This plate closes an oil-filled gear room at a robot's elbow and carries three servo motors. Datum: J4 axis, on the plate's underside; mm.

Motors, 13 kg and 57 N m peak each, at (0,0) (18.4,131.2) (36.9,262.4): faces 25 above the underside, pilot 110 by 4 high, four M8 on 145, at 45°. The outer two must lift out with 80 mm pinions on.
From below, at (0,0): a 60×85×13 ball bearing and its retainer, four M5 on 100. At (-16.7,69.3): an idler pin, pilot 16 by 8 long, two M8 48 apart, across the line to the datum.
Housing: M8 at (-71,62) (-69,205) (-50,290) (121,325) (117,198) (91,50) (55,-74) (-32,-76); 8 mm dowels at (-69,250) (85,14), standing 12 proud. The rim to be covered has its corners at (71,-84) (-42,-84) (-81,-45) (-81,276) (-15,342) (137,342) (127,110).
Hood: two M6 into the front edge, x=-86, y=79 and 152, 16 up.

Gear centres must hold when the plate is refitted. 200 a year.

Nearly everything here is a bore or a thread on parallel axes, so I mill it from 25 mm plate. Aluminium, 6061-T6, keeps weight off the elbow.

At the J4 axis the motor's pilot takes 5 mm from above and the bearing's seat 12.8 mm from below, which leaves a 7.2 mm lip between them. The seat is 0.2 mm shallower than the bearing, so the retainer really grips the ring. The other two motors get 84 mm holes, 2 mm clear of the pinions all round.

One dowel, near the J4 axis, fits a reamed hole and locates the plate. The other stands in an 8 by 11 mm slot that points at the first, so it fixes the angle without fighting over the distance. Both are 13 mm deep and blind, as is the idler's pilot, to keep the oil in.

The front edge comes forward to meet the hood.

The part in FreeCAD (millimetres):

```python
"""Motor plate. The origin is not the brief's datum: here the J4 axis stands at x = -225, y = 0, and the plate's underside at z = -130."""

import math
import FreeCAD as App
import Part
from FreeCAD import Vector

X, Z = Vector(1, 0, 0), Vector(0, 0, 1)
ELBOW_OFFSET = 225
BEARING_PRESS = 0.02
SHEET = 2
COVER_GAP = 3
CLEARANCE = {8: 9}


def polar(radius, angle):
    return Vector(radius * math.cos(math.radians(angle)), radius * math.sin(math.radians(angle)), 0)


def up(height):
    return Vector(0, 0, height)


def bolt_circle(centre, count, circle, start):
    return [centre + polar(circle / 2, start + 360 * k / count) for k in range(count)]


def oblong(length, width):
    """A slot along x, about the origin."""
    r, c = width / 2, (length - width) / 2
    return Part.Face(Part.Wire([
        Part.LineSegment(Vector(-c, -r, 0), Vector(c, -r, 0)).toShape(),
        Part.Arc(Vector(c, -r, 0), Vector(c + r, 0, 0), Vector(c, r, 0)).toShape(),
        Part.LineSegment(Vector(c, r, 0), Vector(-c, r, 0)).toShape(),
        Part.Arc(Vector(-c, r, 0), Vector(-c - r, 0, 0), Vector(-c, -r, 0)).toShape(),
    ]))


def drill(mouth, d, depth, out=Z):
    """A hole whose mouth lies at a point, with out pointing out of it."""
    return Part.makeCylinder(d / 2, depth + 2, mouth - out * depth, out)


LEAD_IN = 1


def seat(floor, d, depth, out=Z):
    """A milled round seat, H7, with a lead-in chamfer."""
    r, straight = d / 2, depth - LEAD_IN
    return [Part.makeCylinder(r, straight, floor, out),
            Part.makeCone(r, r + LEAD_IN, LEAD_IN, floor + out * straight, out)]


B61912_OUTSIDE, B61912_WIDTH = 85, 13

PILOT_HEIGHT = 4
WRIST_MOTOR_PILOT = 110
DOWEL_DEPTH = 13
MODULE = 2.5
SPUR, J4_TEETH, J4_IDLER_TEETH, J5_IDLER_TEETH = (MODULE * count / 2 for count in (30, 54, 64, 27))  # pitch radii
IDLER_PILOT = 16
IDLER_PILOT_LENGTH = 8

FOREARM_AXIS = Vector(-ELBOW_OFFSET, 0, 0)
GEARBOX_TOP = -130
GEARBOX_REAR = (-154, -88)
GEARBOX_KNEE = (-98, 110)
ROW_ANGLE, J5_IDLER_REACH = 82, SPUR + J5_IDLER_TEETH  # the row of wrist motors, from +x
J4_IDLER_REACH = J4_TEETH + J4_IDLER_TEETH
ROW_STEP = (J4_IDLER_REACH + J4_IDLER_TEETH + SPUR) / 2
J5_IDLER_ANGLE = math.degrees(math.acos(ROW_STEP / 2 / J5_IDLER_REACH))
ROW = [FOREARM_AXIS + polar(k * ROW_STEP, ROW_ANGLE) for k in range(3)]  # J6, J5 and J4
J5_IDLER_SPOT = FOREARM_AXIS + polar(J5_IDLER_REACH, ROW_ANGLE + J5_IDLER_ANGLE)
PINION_WAY = 2 * (SPUR + MODULE) + 4  # each motor comes out alone, with its pinion
PLATE_THICKNESS = 25
PLATE_TOP = GEARBOX_TOP + PLATE_THICKNESS
HOOD_FRONT = -313
HOOD_NEAR = -91
HOOD_FAR = 349
NEAR_CHAMFER = 43
FAR_CHAMFER = 70
PLATE_SCREWS = [(-296, 62), (-294, 205), (-275, 290), (-104, 325), (-108, 198), (-134, 50), (-170, -74), (-257, -76)]
PLATE_DOWELS = [(-294, 250), (-140, 14)]
HOOD_PLATE_SCREWS = [Vector(HOOD_FRONT, y, -114) for y in (79, 152)]


def hood_line(inset, rear):
    """Round the front of the wrist motors' hood, so far inside its outer faces."""
    front, near, far, cut = HOOD_FRONT + inset, HOOD_NEAR + inset, HOOD_FAR - inset, inset * (2 - math.sqrt(2))
    return [(rear[0], near), (front + NEAR_CHAMFER - cut, near), (front, near + NEAR_CHAMFER - cut), (front, far - FAR_CHAMFER + cut), (front + FAR_CHAMFER - cut, far), (rear[1], far)]


def motor_plate_plan():
    """The gearbox's outline, drawn out in front to carry the hood."""
    rear, near, first, second, *far = hood_line(SHEET + COVER_GAP, GEARBOX_REAR)
    front = [(x - COVER_GAP, y + way * COVER_GAP) for (x, y), way in ((first, 1), (second, -1))]
    points = [Vector(x, y, GEARBOX_TOP) for x, y in (rear, near, *front, *far, GEARBOX_KNEE)]
    return Part.Face(Part.makePolygon(points + points[:1]))


TOP_BEARING_Z = GEARBOX_TOP - 0.2  # the bearing stands proud, so that its retainer grips it
FAR_DOWEL, NEAR_DOWEL = (Vector(x, y, GEARBOX_TOP) for x, y in PLATE_DOWELS)

plate = motor_plate_plan().extrude(up(PLATE_THICKNESS))
plate = plate.makeFillet(6, [e for e in plate.Edges if e.BoundBox.ZLength > PLATE_THICKNESS / 2])

# Motor pilots, and the ways for the shafts and pinions
milling = []
for place, d in zip(ROW, (78, PINION_WAY, PINION_WAY)):
    floor = PLATE_TOP - PILOT_HEIGHT - 1
    milling += seat(place + up(floor), WRIST_MOTOR_PILOT, PILOT_HEIGHT + 1)
    milling.append(Part.makeCylinder(d / 2, PLATE_THICKNESS - PILOT_HEIGHT - 0.5, place + up(GEARBOX_TOP - 0.5)))

# Bearing seat and idler pilot, from the underside
bearing_floor = TOP_BEARING_Z + B61912_WIDTH
milling += seat(ROW[0] + up(bearing_floor), B61912_OUTSIDE - BEARING_PRESS, bearing_floor - GEARBOX_TOP, -Z)
milling += seat(J5_IDLER_SPOT + up(GEARBOX_TOP + IDLER_PILOT_LENGTH + 1), IDLER_PILOT, IDLER_PILOT_LENGTH + 1, -Z)
for tool in milling:
    plate = plate.cut(tool)

# Motor screws, plate screws and hood screws
holes = [drill(spot + up(PLATE_TOP), 8, 16) for place in ROW for spot in bolt_circle(place, 4, 145, 45)]
holes += [drill(Vector(x, y, PLATE_TOP), CLEARANCE[8], PLATE_THICKNESS + 1) for x, y in PLATE_SCREWS]
holes += [drill(place + X * SHEET, 6, 14, -X) for place in HOOD_PLATE_SCREWS]

# Bearing retainer and idler foot
holes += [drill(spot + up(GEARBOX_TOP), 5, 10, -Z) for spot in bolt_circle(ROW[0], 4, 100, -30)]
holes += [drill(J5_IDLER_SPOT + polar(v, ROW_ANGLE + J5_IDLER_ANGLE + 90) + up(GEARBOX_TOP), 8, 14, -Z) for v in (-24, 24)]

# Dowel hole, and a slot that points to it
holes.append(drill(NEAR_DOWEL, 8, DOWEL_DEPTH, -Z))
way = NEAR_DOWEL - FAR_DOWEL
dowel_slot = oblong(11, 8).extrude(up(DOWEL_DEPTH))
dowel_slot.Placement = App.Placement(FAR_DOWEL, App.Rotation(Z, math.degrees(math.atan2(way.y, way.x))))
holes.append(dowel_slot)

for tool in holes:
    plate = plate.cut(tool)

result = plate.removeSplitter()
Part.show(result)
```
